A robot's turning column has a cable room that must open for service and otherwise keep out dust and splashes. The opening is a segment of a 182 mm radius circle about the turning axis, behind x = −51 mm, in a flat rim. Threads for M5 lie at 191 mm radius at 108°, 144°, 180°, 216° and 252°, and at x = −43 with y = ±45 and ±135. The column's outside radius is 205 mm, and a motor stands up in front at x = −35. Its socket box reaches back over the opening to x = −72, 14 mm above the rim. The rim's flat ends at x = −36 against a cast step up to 6 mm high. A motor's two leads leave upward at (−75, −16) through a slit grommet for a 40 mm hole in 2.5 mm sheet; the largest plug is 36 mm across. A 1.5 mm rubber gasket lies beneath. No load but hands rests on it, and 400 are made yearly.

A flat sheet does the whole job, so the lid is laser cut from S235 and powder coated. A cast or pressed lid would need tooling for no gain.

The 2.66 mm gauge suits the grommet and keeps the sheet stiff between screws, which are at most 2 × 191 × sin 18° = 118 mm apart. The outline is a segment of 203 mm radius, cut off at x = −37. It stays 2 mm inside the column's edge, 1 mm behind the step and about 2 mm clear of the motor. The socket box stands 10 mm above the lid, so with the motor's plugs off the lid is raised a little and drawn out to the rear. Over the opening it leaves a sealing band 21 mm wide on the arc and 14 mm on the straight side.

The nine screw holes are 5.5 mm. The 40 mm lead hole lets the 36 mm plug through before the slit grommet goes in, so the leads can be made up and tested beforehand. The corners are rounded to 4 mm, and the edges are broken on a mill because the lid is too long for the tumbler.

The model, in CadQuery:

```python
"""Turret lid. Z is the turning axis and counts from the floor: the column's rim lies at 289, and the gasket on it is squeezed to 1.2."""

from math import cos, radians, sin, sqrt
import cadquery as cq

GASKET_GAP = 1.2
THICK = 2.66
CLEAR = {3: 3.4, 4: 4.5, 5: 5.5, 6: 6.6, 8: 9, 10: 11, 12: 13.5, 14: 15.5, 16: 18}


def polar(r, angle, x=0, y=0):
    return x + r * cos(radians(angle)), y + r * sin(radians(angle))


TURRET_R = 205
TURRET_TOP = 289
LID_X = -37
LID_Z = TURRET_TOP + GASKET_GAP
LID_GROMMET = (-75, -16)
LID_SCREWS = [polar(191, a) for a in (108, 144, 180, 216, 252)] + [(LID_X - 6, y) for y in (-135, -45, 45, 135)]
LEAD_HOLE = 40  # the largest motor plug passes it before the slit grommet goes in


def segment(r, x, corner):
    """What lies behind x of a circle about the turning axis."""
    half = sqrt(r ** 2 - x ** 2)
    return (
        cq.Workplane("XY", origin=(0, 0, LID_Z))
        .moveTo(x, half)
        .threePointArc((-r, 0), (x, -half))
        .close()
        .extrude(THICK)
        .edges("|Z")
        .fillet(corner)
    )


lid = (
    segment(TURRET_R - 2, LID_X, 4)
    .faces(">Z")
    .workplane(origin=(0, 0, 0))
    .pushPoints(LID_SCREWS)
    .hole(CLEAR[5])
    .pushPoints([LID_GROMMET])
    .hole(LEAD_HOLE)
)

result = lid
```
